- A draw-wire encoder measures the height of a stacker's fork carriage. This part, on the carriage, holds the wire's end above it.
- Datum, with forks down: x from the wire toward the forks, y from the truck's centre, z from the floor.
- The wire leaves the encoder at y = 150, z = 721. The encoder's body reaches x = 14 and y = 110 to 190.
- The wire hooks into an M6 eye bolt with a 12 mm shank; the eye is 28 mm across and its centre is 17 mm from its shoulder.
- With forks down, the eye must stay at least 50 mm above the encoder.
- The carriage offers a steel bar with its side face at y = 209, from x = 17 to 77 and z = 340 to 726.
- The wire pulls with about 10 N. Travel is 2,800 mm, upward only.
- One per truck, 200 a year.

The carriage's bar ends at z = 726, yet the eye has to hang well above 721, and 59 mm to the side. So the part is a cranked arm: it starts on the bar's side, leans inward and then rises over the encoder.

The eye's centre must fall on the wire, 17 mm from its shoulder, so the arm's face is at x = 17. That also lets it pass the encoder's body with 3 mm to spare. The M6 thread is at z = 808, which puts the eye's lower edge 73 mm above the encoder.

It is laser-cut from 12 mm S355 plate and welded to the bar along a 40 mm edge. The wire's 10 N would allow thin sheet. The 12 mm gives the eye bolt's whole shank a thread without a nut, and an arm that isn't bent when somebody grabs it, which would falsify the height. The upper part is 24 mm wide.

The part in CadQuery (millimetres):

```python
"""Wire arm. Holds the carriage's draw wire over its encoder when the forks are down.

Here x starts 492 behind the wire, so the wire is at x = 492; y and z are as in the brief.
"""

import cadquery as cq

WIRE_X = 492
WIRE_Y = (10, 150)
EYE_DROP = 28
CHEEK_Y = 189
CARRIAGE_CHEEK_T = 20
WIRE_ARM_X, WIRE_ARM_T, WIRE_ARM_Z = WIRE_X + EYE_DROP - 11, 12, 808

root, y, top = CHEEK_Y + CARRIAGE_CHEEK_T, WIRE_Y[1], WIRE_ARM_Z + 12
mid_x = WIRE_ARM_X + WIRE_ARM_T / 2

result = (
    cq.Workplane("YZ", origin=(WIRE_ARM_X, 0, 0))
    .polyline([(root, 640), (root, 680), (y + 12, 740), (y + 12, top), (y - 12, top), (y - 12, 730)])
    .close()
    .moveTo(y, WIRE_ARM_Z)
    .circle(6 / 2)
    .extrude(WIRE_ARM_T)
    .edges("|X and >Z")
    .fillet(10)
    .edges(cq.selectors.NearestToPointSelector((mid_x, y + 12, 740)))
    .fillet(20)
    .edges(cq.selectors.NearestToPointSelector((mid_x, y - 12, 730)))
    .fillet(30)
)
```
